This piece joins a robot's upper arm tube to the shoulder joint's side port. Datum: the seam plane, with z toward the tube.

- Port: a neck with a 137 mm bore from z = -14 to -1.2, 148 mm across outside. Twenty radial M4 screws at z = -8.6, the first at 9°, reach 6.8 mm into this piece.
- A slot 3.2 mm wide in the neck's end at 180°, 5 mm deep, sets the angle by a 3 mm pin at z = -4.2.
- A rubber band covers the screws from z = -14 to -0.5. Its seat is 148 mm across, and its outside 151 mm.
- Tube: 6061 aluminium, 104 mm across with a 3 mm wall, from z = 33. Its bore varies by some tenths. This joint is never opened.
- Wires with their plugs pass through the middle.
- Bending up to 530 N m.
- People touch it: a smooth change from the port's 149.5 mm to the tube.
- One an arm, 4,000 a year.

It has to weld to a 6061 tube, so it is turned from thick tube of the same alloy.

The spigot is 136.94 mm across with an 8 mm wall. At 530 N m the most loaded screw takes 2 × 530 / (20 × 0.0685) = 774 N, and the wall holds the screw's full 6.8 mm without its tip coming out among the wires. A blind hole takes the key pin.

Outside, a 6 mm land at 149.5 mm turns into a cone that reaches 104 mm at z = 27, with 10 mm radii at both ends, so hands find no step. The inside follows, from 121 to 92 mm, which saves weight and leaves at least 5 mm of wall in the cone.

A pilot 97.4 mm across and 8 mm long goes into the tube and backs the weld. Its 0.6 mm of play allows for the raw bore, so a jig must line the two up. Welding pulls the shape, so the spigot is finished afterwards.

CAD program (OpenSCAD, mm):

```openscad
// Shoulder flare.

$fn = 96;

EDGE = 0.3;  // lead-in on turned edges
SPIGOT_PLAY = 0.06;
DOWEL_PRESS = 0.02;  // the seat of a pressed dowel, ISO 2338 m6, is reamed so much under size
DRILL_POINT = 0.3;  // in diameters
SLIDE_GAP = 1.2;
KEY = 3;
KEY_SUNK = 3.5;
KEY_AT = 3;

// A greased spigot in a neck, held by radial screws under a rubber band; z = 0 at the band's far edge.
// The screws stand edge from the neck's end.
d = 151;
band = 14;
rubber = 1.5;
bore = 137;
wall = 8;
screw = 4;
count = 20;
edge = 7.4;
neck_d = d - 2 * rubber;
z_screw = -SLIDE_GAP - edge;
z_tip = -band + 0.5;

UPPER_TUBE_D = 104;
UPPER_TUBE_WALL = 3;
TUBE_LAP = 8;  // pilot that backs the weld
LAP_PLAY = 0.6;  // room for the raw tube's bore; a jig holds the ends in line
TUBE_BLEND = 10;  // from a flare into its tube

land = 6;
flare = 27;
length = 33;
blend = 10;

r = UPPER_TUBE_D / 2;
lap = r - UPPER_TUBE_WALL - LAP_PLAY / 2;
spigot = (bore - SPIGOT_PLAY) / 2;
inside = bore / 2 - wall;
rim = (d - rubber) / 2;
tube_bore = min(floor(r - UPPER_TUBE_WALL - 2.6), inside);
slope = atan2(rim - r, flare - land);  // of the flare, from the axis

function arc(centre, radius, from, to, steps = 24) =
    [for (i = [0:steps]) let (a = from + (to - from) * i / steps) centre + radius * [cos(a), sin(a)]];

// A place on a round face, with its z pointing outward.
module radial(r, angle, z) {
    rotate([0, 0, angle]) translate([r, 0, z]) rotate([0, 90, 0]) children();
}

// Hole into a round face.
module cross_drill(d, depth) {
    translate([0, 0, -depth]) cylinder(d = d, h = depth + 0.2);
}

// Hole that ends in the drill's point.
module blind_drill(d, depth) {
    rotate_extrude()
        polygon([[0, -depth - DRILL_POINT * d], [d / 2, -depth], [d / 2, 0.2], [0, 0.2]]);
}

// Tapped holes and key pin hole of a seam's inner half.
module cut_spigot() {
    for (k = [0:count - 1])
        radial(bore / 2, (k + 0.5) * 360 / count, z_screw) cross_drill(screw, wall + 1);
    radial(bore / 2, 180, -SLIDE_GAP - KEY_AT) blind_drill(KEY - DOWEL_PRESS, KEY_SUNK);
}

module tube_end_section() {
    top = length + TUBE_LAP;
    polygon(concat(
        [
            [tube_bore, flare - 2],
            [inside, land - 4],
            [inside, z_tip + EDGE], [inside + EDGE, z_tip],
            [spigot - EDGE, z_tip], [spigot, z_tip + EDGE],
            [spigot, -SLIDE_GAP],
            [neck_d / 2 - EDGE, -SLIDE_GAP], [neck_d / 2, -SLIDE_GAP + EDGE],
            [neck_d / 2, 0],
            [rim - EDGE, 0], [rim, EDGE]
        ],
        arc([rim - blend, land - blend * tan(slope / 2)], blend, 0, slope),
        arc([r + TUBE_BLEND, flare + TUBE_BLEND * tan(slope / 2)], TUBE_BLEND, 180 + slope, 180),
        [
            [r, length - EDGE], [r - EDGE, length],
            [lap, length],
            [lap, top - EDGE], [lap - EDGE, top],
            [tube_bore + EDGE, top], [tube_bore, top - EDGE]
        ]
    ));
}

difference() {
    rotate_extrude($fn = 360) tube_end_section();
    cut_spigot();
}
```
